Behind the lit symbols on a drone's top panel, four lamps sit close together, and each may light only its own symbol.
- Datum: middle of the four lamps, which stand at (±4.25, ±4.25) mm on a circuit board.
- The panel above has a 4 mm round window over each lamp.
- Gap between board and panel: 2.8 mm.
- The tray round them is 20.4 mm wide. The board ends 9.9 mm from the datum on one side; on the other, the slot round a moving power key begins at 10.6 mm.
- Nothing else holds the board down in its tray, and it must not rattle in flight.
- 200,000 a year.

Two jobs meet in one gap: stop light passing sideways, and press the board down. A rigid baffle would do the first but would rattle or jam as the gap varies. Black foam does both.

I cut it 3.8 mm thick for the 2.8 mm gap, so the panel squeezes it by about a quarter. It then seals against both faces and holds the board on the tray's floor.

Four 4 mm holes match the panel's windows and leave 4.5 mm of foam between neighbouring lamps. The outline is 19.6 mm square, which fits the tray and ends 0.8 mm short of the power key's slot. Corners have a 1 mm radius. All of it is flat, so outline and holes come from one stroke of a steel-rule die.

The part in CadQuery (millimetres):

```python
"""Light baffle. Origin in the middle of the circuit board's top face; the middle of the four lamps lies at (0, 4)."""

import cadquery as cq

SHEET_R = 1
PANEL_BOARD = (19.6, 27.8, 0.8)
LAMP_Y = 4
LAMP_PITCH = 8.5
BAFFLE, BAFFLE_T, BAFFLE_HOLE_D = PANEL_BOARD[0], 3.8, 4  # free thickness: the panel squeezes it by a quarter, and so holds its board

baffle = (
    cq.Workplane("XY", origin=(0, LAMP_Y, 0))
    .rect(BAFFLE, BAFFLE)
    .extrude(BAFFLE_T)
    .edges("|Z")
    .fillet(SHEET_R)
    .faces(">Z")
    .workplane(origin=(0, LAMP_Y, BAFFLE_T))
    .rarray(LAMP_PITCH, LAMP_PITCH, 2, 2)
    .hole(BAFFLE_HOLE_D)
)

result = baffle
```
